- Keeps a bundle of cables and hoses, 12.4 mm across, away from the fast shaft of a hollow reducer in a robot's forearm.
- Datum: the front face of the forearm's inner wall. The wall is 6 mm thick, with a 23 mm hole on the axis and four M3 threads on a 30 mm circle.
- Behind the wall the hollow shaft has a 20 mm bore and turns at up to 5,500 rpm. Shaft and pulley end 65.5 mm behind the datum; the heads of the pulley's four screws spin with it and end at 68.5 mm.
- The bundle twists by about 200° each way, greased and in a loose sleeve, and bends sharply as it leaves in front.
- A nylon edge bush will be bonded on the rear end. It is 22.3 mm across and reaches 3 mm up the tube.
- No load but the bundle's rubbing.
- One in each robot, 1,500 a year.

Between a 20 mm spinning bore and a 12.4 mm bundle there is little to share out. The tube takes 19.2 mm outside, which leaves 0.4 mm to the shaft, and with a 0.8 mm wall its bore is 17.6 mm. The bundle fills (12.4 / 17.6)² = 50% of that and can still twist.

So thin a tube, held at one end only, has to start straight and square. I turn it in one piece with its flange, from 6061-T6. A pilot 5.5 mm long fits the 23 mm hole, and a 37 mm flange, 3 mm thick, lies on the wall under four screws.

The tube reaches 73 mm back, 7.5 mm beyond the pulley and 4.5 mm beyond its screw heads, so the bundle leaves it clear of anything that spins. The edge bush takes 3 mm of that and stays 1.5 mm from the heads, so the tube must not be made shorter. In front the mouth stands 5.5 mm high, above low screw heads, and flares to 21.6 mm, so the bundle meets neither a screw nor a sharp edge.

CAD program (build123d, mm):

```python
"""Forearm tube."""

import math
from collections import namedtuple
from build123d import *

DRAFT = 1.2  # degrees, castings and mouldings
LEAD_IN = 0.4  # chamfer on seats and shaft ends
PLAY = 0.02  # off the diameter of a pilot
PITCH = {2.5: 0.45, 3: 0.5, 4: 0.7, 5: 0.8, 6: 1, 8: 1.25}
CLEAR = {2.5: 2.9, 3: 3.4, 4: 4.5, 5: 5.5, 8: 9}
WAYS = {"+X": (1, 0, 0), "-X": (-1, 0, 0), "+Y": (0, 1, 0), "-Y": (0, -1, 0), "+Z": (0, 0, 1), "-Z": (0, 0, -1)}
Reducer = namedtuple("Reducer", "name ratio od flange pcd n body depth out out_d out_pcd out_n out_m bore shaft tail in_d in_pcd grams spigot", defaults=(0,))
SIZE_14 = Reducer("sealed hollow strain wave reducer, size 14, 80 to 1, 7.8 N m, bore 20 to order", 80, 74, 7, 64, 8, 54, 26, 19, 50, 44, 8, 3, 20, 25, 32.5, 32, 26, (490, 150, 70))


def polar(r, degrees, centre=(0, 0)):
    return centre[0] + r * math.cos(math.radians(degrees)), centre[1] + r * math.sin(math.radians(degrees))


def ring(pcd, n, start=0, centre=(0, 0)):
    return [polar(pcd / 2, start + 360 * k / n, centre) for k in range(n)]


Guard = namedtuple("Guard", "d wall length pilot seat flange thick")
J4_TUBE = Guard(SIZE_14.bore - 0.8, 0.8, 73, 23, 5.5, 37, 3)
J4_TUBE_SCREWS, J4_TUBE_MOUTH = ring(30, 4, 45), 5.5


def point(way, level, spot):
    """A point on the face across `way` at `level`; spot gives its other two coordinates in the order x, y, z."""
    p = list(spot[:2])
    p.insert("XYZ".index(way[-1]), level)
    return tuple(p)


def facing(way, level=0, spot=(0, 0)):
    return Plane(point(way, level, spot), x_dir=(0, 1, 0) if "X" in way else (1, 0, 0), z_dir=WAYS[way])


def outline(circles, inset=0.0, way="+Z"):
    """The sketch of an outline, for a plane that faces `way`."""
    if way in ("+Y", "-Z", "-X"):
        circles = [(u, -v, r) for u, v, r in reversed(circles)]
    circles = [(Vector(u, v), r - inset) for u, v, r in circles]
    with BuildSketch(mode=Mode.PRIVATE) as sketch:
        if len(circles) == 1:
            with Locations(circles[0][0]):
                Circle(circles[0][1])
        else:
            pairs = list(zip(circles, circles[1:] + circles[:1]))
            normals = [math.degrees(math.atan2((b - a).Y, (b - a).X) - math.acos((ra - rb) / (b - a).length)) for (a, ra), (b, rb) in pairs]
            with BuildLine():
                for k, ((a, ra), (b, rb)) in enumerate(pairs):
                    first, last = normals[k - 1], normals[k]
                    sweep_angle = (last - first) % 360 if ra > 0 else -((first - last) % 360)
                    ThreePointArc(*(a + polar(ra, first + sweep_angle * t) for t in (0, 0.5, 1)))
                    Line(a + polar(ra, last), b + polar(rb, last))
            make_face()
    face = sketch.face()
    return face if face.normal_at().Z > 0 else -face


def pad(circles, start, end, axis="Y", inset=0.0, taper=DRAFT, edge=0.0, mode=Mode.ADD):
    """Extrudes an outline along an axis from start to end (or to two ends), narrowing by the draft; edge rounds the end."""
    halves = []
    for stop in end if isinstance(end, tuple) else (end,):
        way = ("+" if stop > start else "-") + axis
        with BuildPart(mode=Mode.PRIVATE) as half:
            extrude(outline(circles, inset, way), abs(stop - start))
            if taper:
                draft([f for f in half.faces() if abs(f.normal_at().Z) < 0.5], Plane.XY, taper)
            if edge:
                fillet(half.faces().sort_by(Axis.Z)[-1].edges(), edge)
        halves.append(half.solid().moved(facing(way, start).location))
    add(halves[0].fuse(*halves[1:]) if halves[1:] else halves[0], mode=mode)


def pocket(circles, start, end, axis="Y", **more):
    pad(circles, start, end, axis, mode=Mode.SUBTRACT, **more)


def turned(profile, planes=(Plane.XY,), mode=Mode.ADD):
    """Revolves a profile of (radius, z) about the normal of each plane."""
    with BuildPart(mode=Mode.PRIVATE) as body:
        with BuildSketch(Plane.XZ):
            Polygon(*profile, align=None)
        revolve(axis=Axis.Z)
    add([body.solid().moved(plane.location) for plane in planes], mode=mode)


Cut = namedtuple("Cut", "kind name way level spots d depth cored", defaults=(0,))


def drilled(name, way, level, spots, d, depth):
    return Cut("drill", name, way, level, spots, d, depth)


def pilot_hole(cut):
    """Diameter and depth of the drill that goes first."""
    if cut.kind == "tap":
        return round(cut.d - PITCH[cut.d], 2), cut.depth + 2 * PITCH[cut.d]
    return (round(cut.d - 0.2, 1), cut.depth + 0.8) if cut.kind == "ream" else (cut.d, cut.depth)


DRILL_POINT = math.tan(math.radians(20))  # of a 140 degree drill, for each mm of radius


def machine(cuts):
    for cut in cuts:
        r, floor = cut.d / 2, -cut.depth
        if cut.kind == "face":
            pocket(cut.spots, cut.level, cut.level + int(cut.way[0] + "1") * floor, cut.way[1], taper=0)
            continue
        if cut.kind == "arc":
            with BuildSketch(Plane.XY.offset(cut.level), mode=Mode.PRIVATE) as track:
                SlotArc(Edge.make_three_point_arc(*cut.spots), cut.d)
            extrude(track.sketch, floor, dir=WAYS[cut.way], mode=Mode.SUBTRACT)
            continue
        if cut.kind == "round":  # a face round a hub, which is left standing
            turned([(cut.cored / 2, 0), (r, 0), (r, floor), (cut.cored / 2, floor)], [facing(cut.way, cut.level, cut.spots[0])], Mode.SUBTRACT)
            continue
        if cut.kind in ("bore", "lead_in"):
            wall = [(r + LEAD_IN, 0), (r, -LEAD_IN), (r, floor), (0, floor)]
        elif cut.kind in ("recess", "sink", "line_bore"):
            wall = [(r, 0), (r, floor), (0, floor)]
        else:
            d, depth = pilot_hole(cut)
            wall = [(r, 0), (r, floor), *([(d / 2, floor), (d / 2, -depth)] if d < cut.d else []), (0, -depth - DRILL_POINT * d / 2)]
        turned([(0, 0), *wall], [facing(cut.way, cut.level, spot) for spot in cut.spots], Mode.SUBTRACT)


def eased(profile, corners, size=LEAD_IN):
    """A profile with these corners chamfered."""
    out = []
    for k, p in enumerate(profile):
        if k not in corners:
            out.append(p)
            continue
        for q in (profile[k - 1], profile[(k + 1) % len(profile)]):
            t = size / math.dist(p, q)
            out.append((p[0] + t * (q[0] - p[0]), p[1] + t * (q[1] - p[1])))
    return out


def guard_profile(tube, mouth=0):
    """The bundle leaves by a flared mouth, which stands `mouth` high if screw heads lie round it."""
    r, bore, pilot, flange, top = tube.d / 2, tube.d / 2 - tube.wall, (tube.pilot - PLAY) / 2, (tube.flange - PLAY) / 2, mouth or tube.thick
    outside = [(r, -tube.length), (r, -tube.seat), (pilot, -tube.seat), (pilot, 0), (flange, 0), (flange, tube.thick), *([(pilot, tube.thick), (pilot, top)] if mouth else [])]
    return eased([*outside, (bore + 2, top), (bore + 0.6, top - 1), (bore, top - 3), (bore, -tube.length)], (2, 5))


FOREARM_TUBE = guard_profile(J4_TUBE, J4_TUBE_MOUTH)
FOREARM_TUBE_CUTS = [drilled("screw holes", "+Z", J4_TUBE.thick, J4_TUBE_SCREWS, CLEAR[3], J4_TUBE.thick + 0.5)]
profile = FOREARM_TUBE
cuts = FOREARM_TUBE_CUTS

with BuildPart() as piece:
    turned(profile)
    machine(cuts)

result = piece.part
```
